- What the hand holds to crank a rotary table. It must spin on its spindle, so that it doesn't rub in the palm.
- The spindle is 12 mm across and 63.5 mm long, between the handwheel's face and a retaining head 15 mm across.
- It sits 44 mm off the handwheel's axis. The handwheel turns easily, and the grip's weight should disturb a setting as little as possible.
- Hand force up to 60 N.
- Oily hands, coolant.
- 400 a year.

Weight decides the material. Hung 44 mm off centre, a heavy grip would try to turn the handwheel away from its setting. In aluminium 6061 this one weighs about 25 g; in steel it would weigh some 70 g.

It is 63 mm long, which leaves 0.5 mm of end play on the spindle, and its 12.2 mm bore runs freely with a little oil. At the handwheel it starts with a plain neck 16 mm across and 10 mm long. From there it swells in one long arc to 20 mm and returns to 16 mm at the end, so the hand doesn't slide off. The wall is 1.9 mm at its thinnest, and the spindle backs it all along against the 60 N. The outer end is slightly wider than the 15 mm head, so the head's rim doesn't catch the palm. But the hand presses on the grip's own edge there with up to 60 N, and a sharp one would cut into it. So the outside edges at both ends are rounded to 0.5 mm, which still leaves a flat 15 mm across for the head. The bore's mouths are deburred after drilling.

It is turned from bar and drilled through.

The model, in build123d:

```python
"""Grip."""

from build123d import *

GRIP_L, GRIP_BORE, GRIP_NECK_D, GRIP_NECK_L, GRIP_END_D, GRIP_ARC, GRIP_EDGE_R = 63, 12.2, 16, 10, 16, 175, 0.5


def turned(outside, inside=None, mode=Mode.ADD):
    """Revolves what lies between two outlines. A third number in a point is the radius of the arc that ends there."""
    points = outside + (inside or [(0, outside[0][1]), (0, outside[-1][1])])[::-1]
    with BuildSketch(Plane.XZ) as section:
        with BuildLine():
            for a, b in zip(points, points[1:] + points[:1]):
                RadiusArc(a[:2], b[:2], b[2]) if len(b) == 3 else Line(a[:2], b)
        make_face()
    revolve(section.sketch, Axis.Z, mode=mode)


GRIP_OUT = [(GRIP_NECK_D / 2, 0), (GRIP_NECK_D / 2, GRIP_NECK_L), (GRIP_END_D / 2, GRIP_L, -GRIP_ARC)]

with BuildPart() as grip:
    turned(GRIP_OUT)
    fillet(grip.faces().filter_by(Axis.Z).edges(), GRIP_EDGE_R)  # the outer end lies in the palm
    Hole(GRIP_BORE / 2)

result = grip.part
```
